One on each side of an underwater vehicle's stern, this level fin holds a 3 kg thruster pod that pushes up to 210 N either way along its own axis. From the hull's axis at the tail ring's rear face, M8 threads in a spar lie 95, 195 and 295 mm aft and 43 out, a 55 mm spine ends 365 mm aft, and foam blocks leave an 8 mm gap for the fin; the 76 mm pod has the centre of its round nose 450 aft and 230 out, slants 20 degrees inward going aft, and is strapped by M6 screws 110 mm along it and 53.8 to each side. Its plug points toward the hull 33 mm along the pod, is 20 mm across as far as 66 mm from the pod's axis and 15 or less from 68 to its end at 86, and must draw back 24 mm; a 7 mm cable follows. Beside the plug, 49.5 mm along the pod, a 10 mm anode reaches 68 mm from the pod's axis. A cover on each face of the fin hides both. The covers' M4 screws stand at the corners of a rectangle, 48 and 88 mm from the pod's axis and 10.5 and 65.5 mm along it; each cover uses two opposite corners. Nothing may pass 350 mm out, lifts reach 2 g, and four fins are needed a year.

The pod pushes in the plane of the fin, where even thin plate is stiff. Across it act only the pod's weight, 60 N at 2 g, and the propeller's small twist. The cut-outs for pod, plug and cable leave a bridge 41 mm wide outboard of the pod; if that carried everything, 60 N x 105 mm would bend it to about 14 MPa. So a flat 8 mm plate that fills the foam's gap will do, and no moulded foil is needed. 5052 stands up to sea water and is laser-cut.

The pod lies in a 77 mm wide notch, open aft, so its axis stays in the plate's middle plane and the thrust doesn't bend the fin. A 38 mm notch clears the plug and the anode. An 18 mm slot beyond it takes the plug's 15 mm end and so gives the plug its travel, and a 9 mm slot leads the cable inboard to a round opening. Four M4 threads beside the notch hold the covers, two for each face.

The inner edge stays 28 mm from the axis beside the spine and steps in to 5 mm behind it. The tip ends 310 mm out with rounded corners. A 190 x 60 mm slot saves weight between bolts and pod.

The part in CadQuery (millimetres):

```python
"""Side fin. x runs aft, with the tail ring's rear face at 2355; y runs out from the hull's axis, and z from one face of the plate."""

from math import cos, radians, sin
import cadquery as cq

CLEAR = {3: 3.4, 4: 4.5, 5: 5.5, 6: 6.6, 8: 9, 10: 11, 12: 13}
SIDES = (-1, 1)

SEAT_DEPTH = 1
FIN_T = 8
FIN_BOLT_X, FIN_BOLT_R = (2450, 2550, 2650), 43
FIN_TANG = [(2400, 28), (2725, 28), (2735, 5), (2948, 5), (2948, 33), (2915, 54)]
FIN_SPAN = 310
SIDE_FIN = [(2950, FIN_SPAN), (2600, FIN_SPAN), (2520, 200), (2440, 213), (2362, 222), (2362, 28)]
POD_X, POD_OUT, POD_CANT, POD_D = 2805, 230, 20, 76
POD_R = POD_D / 2
POD_END = 215
POD_PORT_Z = 33
STRAP_Z = 110
STRAP_T = 2
STRAP_FOOT = 21
STRAP_WRAP = 75
STRAP_HOLE = 10
LINER_T, LINER_SQUEEZE = 3, 0.6
STRAP_R = POD_R - SEAT_DEPTH + LINER_T - LINER_SQUEEZE
STRAP_RISE = ((STRAP_R + 2 * STRAP_T) * cos(radians(STRAP_WRAP)) - FIN_T / 2 - 2 * STRAP_T) / sin(radians(STRAP_WRAP))
STRAP_HALF = (STRAP_R + 2 * STRAP_T) * sin(radians(STRAP_WRAP)) + STRAP_RISE * cos(radians(STRAP_WRAP)) + STRAP_FOOT
FIN_PLUG_NOTCH, FIN_CABLE_SLOT, FIN_CABLE_REACH = (38, 93), 9, 200
FIN_DRAW_SLOT = (18, 114)  # with the covers off, the plug draws back 24 in it
COVER_Z = 38
COVER_SCREWS = [(48, 27.5), (88, -27.5)]
COVER_THREAD = 4

# x along the pod, y outboard
POD_IN_FIN = cq.Plane(
    origin=(POD_X, POD_OUT, 0),
    xDir=(cos(radians(POD_CANT)), -sin(radians(POD_CANT)), 0),
    normal=(0, 0, 1),
)

plate = (
    cq.Workplane("XY")
    .polyline(FIN_TANG + SIDE_FIN)
    .close()
    .extrude(FIN_T)
    .edges("|Z")
    .edges(">Y")
    .fillet(8)
)

pod_cutout = (
    cq.Workplane(POD_IN_FIN)
    .moveTo(POD_END / 2, 0)
    .slot2D(POD_END + POD_D + 1, POD_D + 1)
    .extrude(FIN_T)
    .moveTo(COVER_Z, -FIN_PLUG_NOTCH[1] / 2)
    .rect(*FIN_PLUG_NOTCH)
    .extrude(FIN_T)
    .moveTo(POD_PORT_Z, -FIN_DRAW_SLOT[1] / 2)
    .rect(*FIN_DRAW_SLOT)
    .extrude(FIN_T)
    .moveTo(POD_PORT_Z, -FIN_CABLE_REACH / 2)
    .rect(FIN_CABLE_SLOT, FIN_CABLE_REACH)
    .extrude(FIN_T)
    .moveTo(POD_PORT_Z - 8, 8 - FIN_CABLE_REACH)
    .circle(17)
    .extrude(FIN_T)
)

strap_holes = (
    cq.Workplane(POD_IN_FIN)
    .pushPoints([(STRAP_Z, s * (STRAP_HALF - STRAP_HOLE)) for s in SIDES])
    .circle(4)
    .extrude(FIN_T)
)

cover_holes = (
    cq.Workplane(POD_IN_FIN)
    .pushPoints([(COVER_Z + s * y, -x) for x, y in COVER_SCREWS for s in SIDES])
    .circle(COVER_THREAD / 2)
    .extrude(FIN_T)
)

bolt_holes = (
    cq.Workplane("XY")
    .pushPoints([(x, FIN_BOLT_R) for x in FIN_BOLT_X])
    .circle(CLEAR[8] / 2)
    .extrude(FIN_T)
)

# a lightening slot
lightening = cq.Workplane("XY").moveTo(2600, 108).slot2D(190, 60).extrude(FIN_T)

result = (
    plate.cut(pod_cutout)
    .cut(strap_holes)
    .cut(bolt_holes)
    .cut(lightening)
    .cut(cover_holes)
)
```
